Under a drone's right wing, a screwed cover carries the elevon servo. The 0.68 mm skin is too thin to hold screws, so the cover needs something behind it.

From the centre of the opening: it measures 60 mm along the elevon's hinge line, which sweeps back 21° from the span, and 54 mm square to that line, with 6 mm corners. The cover is 0.9 mm thick and lies flush. Its four 2.2 × 6.5 mm tapping screws sit at ±24.5 mm along the hinge line and ±21.5 mm square to it. The servo passes through with the cover, and its lugs reach 22.5 mm forward and 21.5 mm aft.

There is at least 13 mm between the wing's skins here. The servo pushes or pulls its rod with up to 39 N, about 7 mm outside the skin. The cover comes off for service. Leave 0.15 mm for adhesive; you get the curved surface. Quantity: 60 a year.

The servo's lugs settle the ledge. The opening ends 27 mm from its centre, so a 4 mm ledge leaves a window to 23 mm, and the lugs pass with 0.5 mm to spare. Outside the opening, a 5 mm flange is bonded to the skin. The ring is 1.2 mm thick and follows the wing's curve.

At each corner the ledge widens into an ear round a 5.5 mm boss. The boss reaches 6.5 mm up into the wing from the ring's outer face, with a 1.7 mm pilot hole right through. The screw then grips about 5.5 mm of nylon, two and a half times its diameter. The load is small: 39 N at 7 mm, over screws 43 mm apart, pulls about 6 N on a pair. The bosses end little more than 7 mm from the outer surface, clear of the upper skin.

Sintered PA12 makes the curved ring and its bosses together, and takes tapping screws directly.

CAD program (CadQuery, mm):

```python
"""Right servo frame, drawn in its place in the wing: x outboard, y forward, z up, so that its bosses point up.

The centre of the opening is at x 676.8, y -538.5; its 60 mm side runs along the elevon's hinge line.
"""

from math import sqrt
import cadquery as cq

WING_ROWS = [  # x, leading edge y, trailing edge y, height, depth, rise of the trailing edge
    (210, -196, -565, 23, 14, 0), (500, -342, -585, 15, 10, 3), (1080, -634, -796, 8, 7, 8)]  # the rise gives the reflex and washout that trim it
KINK_X = WING_ROWS[1][0]
WING_WALL = 0.68
BOND = 0.15
UP, DOWN = 1, -1


def foil(s):
    """Height of the wing section at the share s of its chord; 1 at the crest."""
    return 2.82 * sqrt(max(s, 0)) * (1 - s) * (1 - s / 4)


def wing_row(x):
    a, b = WING_ROWS[:2] if abs(x) <= KINK_X else WING_ROWS[1:]
    return [u + (v - u) * (abs(x) - a[0]) / (b[0] - a[0]) for u, v in zip(a[1:], b[1:])]


def outer(x, y, side):
    """The outer surface of the wing, above (UP) and below (DOWN) its parting surface."""
    lead, trail, back, belly, rise = wing_row(x)
    s = (lead - y) / (lead - trail)
    return (back if side == UP else belly) * foil(s) + WING_WALL * s + side * rise * s ** 3


def slopes(x, y, side, e=0.01):
    z = outer(x, y, side)
    return z, (outer(x + e, y, side) - outer(x - e, y, side)) / (2 * e), (outer(x, y + e, side) - outer(x, y - e, side)) / (2 * e)


def height(x, y, side=UP, depth=0.0):
    """Height at (x, y) of the surface that lies depth under the outer one."""
    z, along_x, along_y = slopes(x, y, side)
    return side * (z - depth * sqrt(1 + along_x ** 2 + along_y ** 2))


def spaced(a, b, steps):
    return [a + (b - a) * k / steps for k in range(steps + 1)]


def band(a, b):
    """The closed outline between two curves that run the same way."""
    return cq.Wire.assembleEdges([
        a, cq.Edge.makeLine(a.endPoint(), b.endPoint()),
        b, cq.Edge.makeLine(b.startPoint(), a.startPoint())])


def slab(box, side, top, bottom, steps=10):
    """A piece of the form over the box (x0, x1, y0, y1), from the depth top to the depth bottom."""
    x0, x1, y0, y1 = box

    def line(x, depth):
        points = [cq.Vector(x, y, height(x, y, side, depth)) for y in spaced(y0, y1, steps)]
        return cq.Edge.makeSpline(points, parameters=spaced(0, 1, steps))
    return cq.Solid.makeLoft([band(line(x, top), line(x, bottom)) for x in spaced(x0, x1, 14)])


def seat(x, y, side, depth=0.0):
    """A place on the skin with its z pointing straight out."""
    _, along_x, along_y = slopes(x, y, side)
    way = cq.Vector(-along_x, -along_y, side).normalized()
    return cq.Plane(
        origin=cq.Vector(x, y, height(x, y, side)) - way * depth,
        xDir=(1, 0, side * along_x), normal=way)


Z = cq.Vector(0, 0, 1)
PILOT = 1.7  # holes for 2.2 tapping screws


def corners(x, y):
    return [(i * x, k * y) for i in (1, -1) for k in (1, -1)]


ELEVON_X = (501, 912)
ELEVON_SHARE = 0.8
TAPE_THICK = 0.2
HORN_X = 640
SERVO_AHEAD = 56
SERVO_DROP = 6.5


def hinge_point(x):
    lead, trail = wing_row(x)[:2]
    y = lead + ELEVON_SHARE * (trail - lead)
    return cq.Vector(x, y, height(x, y) + 0.1 + TAPE_THICK / 2)


# x along the elevon's hinge line, y forward, at the horn
horn = hinge_point(HORN_X)
along = (hinge_point(ELEVON_X[1]) - horn).normalized()
hinge_frame = cq.Plane(origin=horn, xDir=along, normal=along.cross(Z.cross(along)))

# A round-cornered opening in the skin, with the frame that is bonded under it
FLANGE, FRAME = 5, 1.2
width, length, radius, ledge = 60, 54, 6, 4
p = hinge_frame.toWorldCoords((15, SERVO_AHEAD + 6.5, -SERVO_DROP))
place = cq.Plane(origin=(p.x, p.y, 0), xDir=(along.x, along.y, 0), normal=(0, 0, 1))
screws = corners(24.5, 21.5)
reach = [place.toWorldCoords(c) for c in corners(width / 2 + 7, length / 2 + 7)]
box = (min(c.x for c in reach), max(c.x for c in reach), min(c.y for c in reach), max(c.y for c in reach))


def prism(grow):
    return (
        cq.Workplane(place).workplane(offset=-60)
        .rect(width + 2 * grow, length + 2 * grow).extrude(150)
        .edges("|Z").fillet(radius + grow)
    )


# What the frame's ledge and screw ears leave open
ears = cq.Workplane(place).workplane(offset=-70).pushPoints(screws).circle(3.6).extrude(170)
window = prism(-ledge).cut(ears)

top = WING_WALL + BOND
frame = cq.Workplane(obj=slab(box, DOWN, top, top + FRAME)).intersect(prism(FLANGE).cut(window))

for screw in screws:
    q = place.toWorldCoords(screw)
    base = cq.Workplane(seat(q.x, q.y, DOWN, top))
    boss = base.workplane(offset=-6.5).circle(5.5 / 2).extrude(6)
    pilot = base.workplane(offset=-7).circle(PILOT / 2).extrude(8)
    frame = frame.union(boss).cut(pilot)

result = frame
```
